A servo's output horn lies deep in a joint, and the disc that takes its torque lies 10 mm higher. Design the piece that bridges them.

From the horn's face and axis: the horn is 14 mm across, with four M2 threads 4.5 mm from the axis at 0, 90, 180 and 270°, and two holes for 2 mm dowels, reamed to 2.02 mm, at (3.2, 3.2) and (-3.2, -3.2). The disc is 1 mm thick, has the same pattern and rests at 10 mm. Between them the piece turns inside a fixed bore of 16 mm.

Torque reverses and peaks at 3.4 N m. Play would show at the end of a long arm, so screws alone may not carry it. Indoor air, no splashes. 1,200 a year.

The room is a 16 mm bore, so I take the horn's own 14 mm as diameter, which leaves 1 mm all round. The length is the given 10 mm. It is turned from 6061-T6 bar, its holes are drilled and those for the dowels reamed in the same set-up, and it is parted off and faced.

Four 2.4 mm clearance holes let long M2 screws clamp disc, hub and horn together. Two dowels carry the torque. They sit 4.5 mm from the axis, so each takes 3.4 / 0.00905 = 376 N, or 120 MPa in shear on a 2 mm pin.

Dry pins would leave play at the peak. They slide into horn and disc with about 0.02 mm to spare, and four stainless M2 screws at some 600 N each hold only 4 x 600 x 0.15 x 0.0045 = 1.6 N m by friction. Above that each face would slip by 0.02 / 4.5 = 0.0044 rad, or 0.25°. The torque passes through both faces, so the arm would turn by 2 x 0.0044 = 0.0088 rad, or 0.5°, which is 8.8 mm at the end of a metre of arm. So the pins' ends are set in horn and disc with retaining compound, which fills the 0.02 mm. It is used sparingly, so that none runs into the servo. The screws are tightened while it is wet, and the joint then stands for a day before it carries torque. In a repair the disc is prised off its pins and replaced, while the hub stays on the horn and passes the 16 mm bore with it.

The dowel holes run right through at 1.98 mm, a press fit, so one pair of pins locates both ends. They are held to a position of 0.02 mm, because both neighbours must fit the same pins. A 0.5 mm chamfer at the lower end eases it into the bore.

The part in CadQuery (millimetres):

```python
"""Drive hub. Its two dowels stand out at both ends, into horn and flex disc, where retaining compound takes up their play. The horn's face is at z = 18, and the disc rests at z = 28."""

import cadquery as cq

CLEAR = {2: 2.4, 2.5: 2.9, 3: 3.4, 4: 4.5, 5: 5.5, 6: 6.6}
PRESS = 0.02
LEAD_IN = 0.5
HORN_D = 14
HORN_TOP = 18
HORN_SCREWS, HORN_DOWELS = [(4.5, 0), (0, 4.5), (-4.5, 0), (0, -4.5)], [(3.2, 3.2), (-3.2, -3.2)]
ARM_TOP = 27.5
FLEX_WASHER = (2.7, 6, 0.5)
FLEX_Z = ARM_TOP + FLEX_WASHER[2]

hub = (
    cq.Workplane("XY", origin=(0, 0, HORN_TOP))
    .circle(HORN_D / 2)
    .extrude(FLEX_Z - HORN_TOP)
    .faces("<Z")
    .edges()
    .chamfer(LEAD_IN)
    .faces(">Z")
    .workplane(origin=(0, 0, FLEX_Z))
    .pushPoints(HORN_SCREWS)
    .hole(CLEAR[2])
    .pushPoints(HORN_DOWELS)
    .hole(2 - PRESS)
)

result = hub
```
